A spray drone's polyethylene tank rests on rubber pads between two side rails, and one catch under each rail must keep it from lifting or striking the metal. Measured inward from the rail's outer face, the rail is 24 mm wide, the tank's side begins at 26 mm, and a level groove in it ends at 32.5 mm. The groove runs from 6 mm below the rail's underside to 5 mm above it. Two M4 threads in the rail's underside lie 6 mm inward and 32 mm apart. In a gust the full tank, about 17 kg, may push on one catch with its whole weight, 170 N, upward or sideways. The catch comes off for service and gets wet with crop chemicals; 2,000 are needed a year.

This can be a flat plate, because the groove lies just where a plate under the rail would reach. I cut it by laser from 5 mm acetal, which resists the wet and rubs the polyethylene without gouging it.

The plate is 31.5 mm deep, so its tip enters the groove by 5.5 mm and stops 1 mm short of its floor. The tank is 2 mm from the rail, so sideways it meets plastic before metal. Above the plate 5 mm is free, so the tank can settle on its pads; below it only 1 mm is free, so the tank can hardly lift.

The tip stands 7.5 mm beyond the rail. With 170 N at its very end, the 50 x 5 mm section sees 170 x 7.5 / 208 = 6 MPa. Two 4.5 mm holes take the screws from below. The outline is symmetrical, so one shape fits both rails.

The part in build123d (millimetres):

```python
"""Tank catch. Keeps the tank down on its pads and off the rails"""

from build123d import *

CLEAR = {3: 3.4, 4: 4.5, 5: 5.5}  # clearance holes
RAIL_Y = 176
RAIL_SCREW_IN = 6
CATCH_SCREWS_X, CATCH_L, CATCH_T, CATCH_TIP = (-61, -29), 50, 5, 144.5   # under each side rail, it reaches into the tank's groove


def flat(points, plane=Plane.XY):
    """A face inside a polygon."""
    return plane * Face(Wire.make_polygon([(u, v, 0) for u, v in points]))


def rounded(x, y, radius, z):
    """A level rectangle with round corners."""
    face = flat([(x[0], y[0]), (x[1], y[0]), (x[1], y[1]), (x[0], y[1])], Plane.XY.offset(z))
    return face.fillet_2d(radius, face.vertices())


def catch_outline():
    """y runs inward from the rail's outer face, x along the left rail from its middle."""
    middle = sum(CATCH_SCREWS_X) / 2
    with BuildSketch() as sketch:
        add(rounded((middle - CATCH_L / 2, middle + CATCH_L / 2), (0, RAIL_Y - CATCH_TIP), 4, 0))
        with Locations(*[(x, RAIL_SCREW_IN) for x in CATCH_SCREWS_X]):
            Circle(CLEAR[4] / 2, mode=Mode.SUBTRACT)
    return sketch.sketch


with BuildPart() as part:
    extrude(catch_outline(), CATCH_T, dir=(0, 0, 1))

result = part.part
```
